- Forms the gas outlet of one breaker pole and backs the steel screen that cools the arc gas.
- Datum: middle of the live strap's top face, under the outlet; heights go up from there.
- It drops into a groove in the moulded base. The groove is 114.9 x 6.3 mm at the strap and widens to 116.6 x 8 mm at the top. The outlet in the end wall is 104 mm wide.
- The cover closes at height 97.3 and must seat on the base, not on this part.
- Screen: 100 x 79 x 1.5 mm, on the inner face. It has three rows of 27 slots, each 2 x 19 mm at 3.5 mm pitch, centred at heights 25, 52 and 79.
- Rivets of 3.2 mm hold the screen at x ±44, heights 38.5 and 65.5.
- Assume 5 bar of hot gas for a moment, pressing outward.
- Three poles per breaker, 3000 a year.

This is a flat plate that slides into a groove, so it is routed from 6 mm sheet. At 114.6 mm wide it laps the outlet by 5 mm on each side, and the gas presses it against the groove. It is 96.9 mm high, 0.4 mm short of the cover, so the case closes on its own faces. That holds only for sheet up to 6.3 mm thick, the groove's width at the strap: each 0.1 mm more leaves the plate standing 6 mm higher, and it props the cover open. Stock 6 mm G10 can run half a millimetre over, so the sheet is ordered sanded to between 5.8 and 6.2 mm. The plate's four upright edges are broken by 0.3 mm: the groove's corners are rounded, to 0.45 mm at the strap, and a 6.2 mm plate with square edges would catch in them and stand over 5 mm high.

Three openings of 94.5 x 19 mm lie behind the screen's three rows of slots. Between them stay two webs, 8 mm high, which also take the rivets.

The webs decide the material. With the slots' open area taken off, each carries the pressure on 16 mm of height: 0.5 x 16 = 8 N/mm. Over 104 mm that makes 8 x 104² / 8 = 10,800 N mm, and 10,800 / (8 x 6² / 6) = 225 MPa before the screen helps. G10 bears about 400 MPa in bending; glass-mat polyester, at about 150 MPa, would break.

The model, in build123d:

```python
"""Vent baffle. Carries the screen at the line end.

Heights over the strap run along y; z = 0 is the middle of the thickness, and +z points into the pole.
"""

from build123d import *

BAR_W = 101.6
BAR_T = 6.35
SPLIT_Z = 110
STRAP_T = 2 * BAR_T
LOAD_STRAP_W = 88.9
BAFFLE_T = 6  # sheet sanded to between 5.8 and 6.2: the groove is 6.3 wide at the strap
BAFFLE_PLAY = 0.4
BAFFLE_BREAK = 0.3
VENT_Y, VENT_ROW_PITCH, VENT_SLOT, VENT_SLOT_PITCH, VENT_SLOTS = 52, 27, (2, 19), 3.5, (27, 3)  # over the strap; 30 cm2 a pole
SCREEN_RIVETS = [(x, VENT_Y + k * VENT_ROW_PITCH / 2) for x in (-44, 44) for k in (-1, 1)]


def holes(points, d, depth, plane=Plane.XY):
    """Holes square to a plane, to that depth on both sides of it."""
    with Locations(plane), Locations(*points):
        Cylinder(d / 2, 2 * depth, mode=Mode.SUBTRACT)


def make_end_barrier(strap=LOAD_STRAP_W):
    """The plain plate. It stands on the strap and stops short of the cover."""
    with BuildPart() as part:
        Box(strap + 13, SPLIT_Z - STRAP_T - BAFFLE_PLAY, BAFFLE_T, align=(Align.CENTER, Align.MIN, Align.CENTER))
    return part.part


columns, rows = VENT_SLOTS
with BuildPart() as part:
    add(make_end_barrier(BAR_W))
    chamfer(part.edges().filter_by(Axis.Y), BAFFLE_BREAK)  # the upright edges clear the groove's rounded corners
    with BuildSketch(), Locations((0, VENT_Y)), GridLocations(0, VENT_ROW_PITCH, 1, rows):
        RectangleRounded(columns * VENT_SLOT_PITCH, VENT_SLOT[1], 2.5)
    extrude(amount=BAFFLE_T, both=True, mode=Mode.SUBTRACT)
    holes(SCREEN_RIVETS, 3.3, BAFFLE_T)

result = part.part
```
